The part lifts a wire against a fixed current bar when a screw is turned. It mustn't turn with the screw.

Heights are from the bar's underside, lengths from the screw's axis. The bar is 1.9 wide and 0.3 thick and runs right through. The screw is M2 x 0.4; its tip stands on the bar and its head stays at height 4.6, so the part travels and the screw doesn't. The wire carries a ferrule 0.9 square. The clamp must open at least 1.6 below the bar and close fully when empty.

The plastic chamber is at least 2.8 wide and runs 2.0 either way from the axis. Its ceiling is at 4.0, and a stop below is at -3.2. Clamp force reaches 500 N at full torque. We need 20,000 a year, for dry indoor use.

A closed frame keeps the 500 N inside the metal. I saw it from drawn brass bar (C360), 3.8 x 2.7 mm and 5.35 mm high, then drill, broach, tap and nickel plate it. Its flat sides against the chamber stop it turning.

The opening is 2.05 mm wide, so the bar passes and the M2 screw runs free below its thread. It is 2.15 mm high, which leaves 1.8 mm for the wire under the 0.3 mm bar and 0.05 mm of play above it. The roof is 1.8 mm thick and holds 4.5 turns of thread. The floor is 1.4 mm thick because it bends under the ferrule.

The side walls are what remains of the width, 0.325 mm each. In direct tension they see 500 / (2 × 0.325 × 3.8) = 202 MPa. Bending at the corners comes on top, so full torque has to be tried on samples.

The model, in CadQuery:

```python
"""Cage. Z starts at its own underside, which lies 2.3 below the bar's underside when a ferrule is clamped; the screw's axis is at X = Y = 0."""

import cadquery as cq

CAGE_L, CAGE_W, CAGE_FLOOR, CAGE_ROOF, OPENING_W, OPENING_H = 3.8, 2.7, 1.4, 1.8, 2.05, 2.15
THREAD_D = 2
CAGE_H = CAGE_FLOOR + OPENING_H + CAGE_ROOF

# wider than the screw, which runs free from the roof down to the bar
opening = cq.Workplane("XY", origin=(0, 0, CAGE_FLOOR)).box(
    CAGE_L, OPENING_W, OPENING_H, centered=(True, True, False)
)

result = (
    cq.Workplane("XY")
    .box(CAGE_L, CAGE_W, CAGE_H, centered=(True, True, False))
    .cut(opening)
    .faces(">Z")
    .workplane()
    .hole(THREAD_D, CAGE_ROOF + OPENING_H / 2)
)
```
